This is the fixed axle of a motor-driven wheel on a warehouse robot. From the tyre's middle, two 6004 bearings (20 mm bore, 12 mm wide) start 23 mm to each side, and between them sits a stator with a 25 mm bore and a 6 mm key, its hub reaching from 6 mm inboard to 14 mm outboard. A 20 mm shaft seal runs 39 to 46 mm inboard. A 30 mm thick arm, centred 77 mm inboard, holds the axle in a 20 mm wide seat closed from below by a 25 mm wide cap pressing with 13 kN. The wheel carries 560 N, three times that in shocks, and the motor reacts with 16 N·m. Two leads, 6 and 4.5 mm thick, run from the stator's inboard side out at the arm's end. 400 a year.

Bearings, stator and seal all want round seats on one line, so the axle is turned from C45 bar and its seats are ground in one set-up. A 29 mm collar locates the stator. The inboard shank is 19.96 mm, which lets a bearing slide along it to its 20.01 mm journal.

The leads need 10.5 mm side by side, hence a 12 mm bore from the inboard end and a slot into it beside the stator.

A flat 8.5 mm from the axis faces the cap and stops the axle turning. It is 10.5 mm wide, so the cap can resist about 13 kN × 5.2 mm = 68 N·m, against 16 N·m.

The weakest section is where the flat begins over the bore, 2 mm inside the arm's edge: 560 N × 64 mm / 621 mm³ = 58 MPa, or 173 MPa in a shock. C45 bears that.

The part in FreeCAD (millimetres):

```python
"""Axle."""

import FreeCAD as App
import Part
from FreeCAD import Vector

EDGE = 0.5  # lead-in chamfers
TRACK = 600
ROCKER_X = 223
CAP_W = 25
AXLE_FLAT = 8.5
BEARING_D = 20
BEARING_W = 12
BEARING_Z = 23
JOURNAL = BEARING_D + 0.01
SHANK = BEARING_D - 0.04  # the inner bearing slides along this to its journal; the seal runs on it
AXLE_SEAT = 25
AXLE_COLLAR = (29, 14, 19)
AXLE_END = -94
AXLE_BORE = 12
LEAD_SLOT, LEAD_SLOT_Z, BORE_END = (16, 13), -14, -5  # where the motor's two leads leave the axle's bore
KEY_B, KEY_L, KEY_Z, KEY_DEEP = 6, 14, 5, 3.5  # DIN 6885
CAP_Z = ROCKER_X - TRACK / 2
BEARING_END = BEARING_Z + BEARING_W


def turned(*steps):
    """Half the section of a round piece through these (diameter, z) corners, for revolving about z."""
    points = [Vector(d / 2, 0, z) for d, z in steps]
    return Part.Face(Part.makePolygon(points + points[:1]))


def slot(length, width, y, z):
    """A slot's outline, long in z, centred at this height on the plane at y."""
    r, h = width / 2, (length - width) / 2
    a, b = Vector(-r, y, z - h), Vector(-r, y, z + h)
    c, d = Vector(r, y, z + h), Vector(r, y, z - h)
    return Part.Face(Part.Wire([
        Part.LineSegment(a, b).toShape(),
        Part.Arc(b, Vector(0, y, z + h + r), c).toShape(),
        Part.LineSegment(c, d).toShape(),
        Part.Arc(d, Vector(0, y, z - h - r), a).toShape(),
    ]))


STATOR_SEAT = AXLE_SEAT + 0.03  # a light press
AXLE_INNER = [(BEARING_D - 4 * EDGE, AXLE_END), (SHANK, AXLE_END + 4 * EDGE), (SHANK, -BEARING_END), (JOURNAL, -BEARING_END), (JOURNAL, -BEARING_Z), (AXLE_SEAT - 2 * EDGE, -BEARING_Z),
              (STATOR_SEAT, EDGE - BEARING_Z), (STATOR_SEAT, AXLE_COLLAR[1]), (AXLE_COLLAR[0], AXLE_COLLAR[1]), (AXLE_COLLAR[0], AXLE_COLLAR[2])]
AXLE_OUTER = [(BEARING_D - 2 * EDGE, BEARING_END), (JOURNAL, BEARING_END - EDGE), (JOURNAL, BEARING_Z), (AXLE_SEAT, BEARING_Z), (AXLE_SEAT, AXLE_COLLAR[2])]

section = turned((0, AXLE_END), *AXLE_INNER, *AXLE_OUTER[::-1], (0, BEARING_END))
axle = section.revolve(Vector(0, 0, 0), Vector(0, 0, 1), 360)
axle = axle.cut(Part.makeCylinder(AXLE_BORE / 2, BORE_END - AXLE_END, Vector(0, 0, AXLE_END)))

# the flat that the cap bears on
flat_top = CAP_Z + CAP_W / 2 + EDGE
axle = axle.cut(Part.makeBox(BEARING_D, BEARING_D, 2 * CAP_W,
                             Vector(-BEARING_D / 2, -AXLE_FLAT - BEARING_D, flat_top - 2 * CAP_W)))

for z, (length, width), floor in ((KEY_Z, (KEY_L, KEY_B), AXLE_SEAT / 2 - KEY_DEEP), (LEAD_SLOT_Z, LEAD_SLOT, 0)):
    axle = axle.cut(slot(length, width, -floor, z).extrude(Vector(0, -AXLE_SEAT, 0)))

result = axle
Part.show(result)
```
